Inside a brushless travel motor, this piece closes the stator room, holds the shaft's inner bearing and carries the brake. The datum is a shoulder in the housing's 132 mm bore, with the stator on the plus side. Three M5 threads in the shoulder lie on a 121 mm circle, at 30°, 150° and 270°. The 6003 bearing, 35 mm outside, stands from -8 to +2 mm and needs 0.2 mm of end float; the windings begin at +4 mm. The brake, 84 mm across, seats at -10 mm with three M4 screws on a 72 mm circle at 0°, 120° and 240°, and grips with 8 N m. Motor leads in a 10 mm bundle must pass 50 mm from the axis at 180°. Rotor and stator are only 0.7 mm apart. Make 80 a year.

The 0.7 mm air gap rules the design: the bearing seat must be true to the rim that centres the piece. I turn both in one chucking, from 6061-T6 bar. A casting would need the same turning and a pattern besides.

The rim is 131.94 mm, which slides into the bore with 0.06 mm of play. The disc is 10 mm thick, from shoulder to brake, and that gives the M4 screws 10 mm of thread. The brake's 8 N m puts only 74 N on each.

The bearing seat is 34.98 mm for a tight outer ring. A 46 mm boss stands 2 mm proud to carry the ring's full width, and still clears the windings by 2 mm. Behind the ring a lip with a 30 mm opening stops it, set 0.2 mm back for the float.

Three 5.5 mm holes take the M5 screws. The leads pass through a 16 mm hole that just clears the brake's rim.

The part in CadQuery (millimetres):

```python
"""Motor shield. Carries the inner bearing and the brake; the motor's leads pass through the odd hole. The housing's shoulder lies at z = 42, and z grows toward the stator."""

import cadquery as cq

CLEAR = {3: 3.4, 4: 4.5, 5: 5.5, 6: 6.6, 8: 9, 10: 11, 12: 13, 16: 17}
BEARINGS = {"6003": (17, 35, 10), "NJ203": (17, 40, 12), "6204": (20, 47, 14), "6205": (25, 52, 15), "NJ206": (30, 62, 16), "6207": (35, 72, 17)}
N7 = 0.02
FLOAT = 0.2
SEAT = {number: outside - N7 for number, (_, outside, _) in BEARINGS.items()}
SHIELD_D = 132
SHIELD_SEAT = 42
SHIELD_T = 10
SHIELD_PCD = 121
BRAKE_PCD = 72
MOTOR_BEARINGS = (34, 94)
SHIELD_PORT = (-50, 0, 16)

back = SHIELD_SEAT - SHIELD_T
shield = (
    cq.Workplane("XY", origin=(0, 0, back))
    .circle(SHIELD_D / 2 - 0.03)
    .extrude(SHIELD_T)
    .faces("<Z").edges().chamfer(0.5)
    .faces(">Z").edges().chamfer(1)
)

collar = cq.Workplane("XY", origin=(0, 0, SHIELD_SEAT)).circle(23).extrude(2)
shield = (
    shield.union(collar)
    .faces(">Z").workplane(origin=(0, 0, 0))
    .cboreHole(30, SEAT["6003"], SHIELD_SEAT + 2 - (MOTOR_BEARINGS[0] - FLOAT))
    .faces(">Z").edges(cq.selectors.RadiusNthSelector(0)).chamfer(0.5)
)

shield = (
    shield.faces(">Z").workplane(origin=(0, 0, 0))
    .polarArray(SHIELD_PCD / 2, 30, 360, 3).hole(CLEAR[5])
    .polarArray(BRAKE_PCD / 2, 0, 360, 3).hole(4)
    .pushPoints([SHIELD_PORT[:2]]).hole(SHIELD_PORT[2])
)

result = shield
```
